Cables come out of a robot's forearm into its wrist, between two side plates. They flex at the wrist pivot, so they must be gripped just past it. 40 brackets a year. Datum: the middle plane between the plates, and the plane where the cables are gripped.

- The plates' inner faces are 70 mm either side of the middle.
- The cables lie flat, 72 mm wide and 8.4 mm thick, centred on the middle plane.
- They sit in a split rubber insert made for an 18 × 84 mm opening with 5 mm corners in a 4 mm wall.
- One plate has two M6 threads, 18 and 36 mm ahead of the grip plane, level with the middle of the cables' thickness.
- The cables tug lightly along their length as the wrist swings. Dusty air.

The insert wants a 4 mm wall across the cables, and the threads are in a plate at right angles to that wall. An L of 4 mm sheet does both with one bend, so DC01 is laser-cut, bent to a 4 mm inside radius and painted.

The foot is 46 mm long and lies on the plate, with two 6.6 mm holes over the threads. The upright is 120 mm tall and stops 20 mm short of the other plate. One plate therefore carries the whole bracket, and the second can be fitted afterwards.

At 34 mm the strip is wide enough to leave 8 mm on each long side of the opening, and 8 mm beyond its end. The tug is light, so no rib or second foot is added.

CAD program (build123d, mm):

```python
"""Grip bracket."""

from build123d import *

CLEAR = {3: 3.4, 4: 4.5, 5: 5.5, 6: 6.6, 8: 9, 10: 11, 12: 13.5, 14: 15.5, 16: 17.5, 20: 22}
UP, DOWN = (0, 0, 1), (0, 0, -1)
PLUS_Y = (0, 1, 0)
HANGS = (Align.CENTER, Align.CENTER, Align.MAX)
WRIST_IN = 70
GRIP_T = 4
GRIP_W = 34
GRIP_SCREWS = (-36, -18)
GRIP_LINE = [(-46, -WRIST_IN), (0, -WRIST_IN), (0, 50)]
GRIP_WINDOW = (18, 84, 5)


def outline(points):
    """A polygon; a third number rounds that corner."""
    with BuildSketch(mode=Mode.PRIVATE) as sketch:
        Polygon(*[p[:2] for p in points], align=None)
        for p in points:
            if len(p) > 2 and p[2]:
                fillet(sketch.vertices().sort_by_distance((*p[:2], 0))[0], p[2])
    face = sketch.face()
    return face if face.normal_at().Z > 0 else -face


def folded(line, thickness, radius):
    """The section of a bent sheet that lies to the left of a line."""
    ways = [(Vector(b) - Vector(a)).normalized() for a, b in zip(line, line[1:])]
    under, over = [], []
    for point, before, after in zip(line, ways[:1] + ways, ways + ways[-1:]):
        turn = before.cross(after).Z
        mitre = Vector(0, 0, 1).cross(before + after) * (thickness / (1 + before.dot(after)))
        radii = (0, 0) if abs(turn) < 1e-6 else (radius + thickness, radius) if turn > 0 else (radius, radius + thickness)
        under.append((*point, radii[0]))
        over.append((point[0] + mitre.X, point[1] + mitre.Y, radii[1]))
    return outline(under + over[::-1])


def plate(sketch, thickness, z=0, mode=Mode.ADD):
    extrude(Pos(0, 0, z) * sketch, thickness, dir=UP, mode=mode)


def mouths(spots, way):
    return [Location(Plane(origin=spot, z_dir=-Vector(way))) for spot in spots]


def drilled(spots, d, depth, way=DOWN):
    with Locations(*mouths(spots, way)):
        Cylinder(d / 2, depth, align=HANGS, mode=Mode.SUBTRACT)


with BuildPart() as bracket:
    plate(folded(GRIP_LINE, GRIP_T, GRIP_T), GRIP_W, -GRIP_W / 2)
    with BuildSketch(Plane.ZY):
        RectangleRounded(*GRIP_WINDOW)
    extrude(amount=GRIP_T, mode=Mode.SUBTRACT)
    drilled([(x, -WRIST_IN, 0) for x in GRIP_SCREWS], CLEAR[6], GRIP_T, PLUS_Y)

result = bracket.part
```
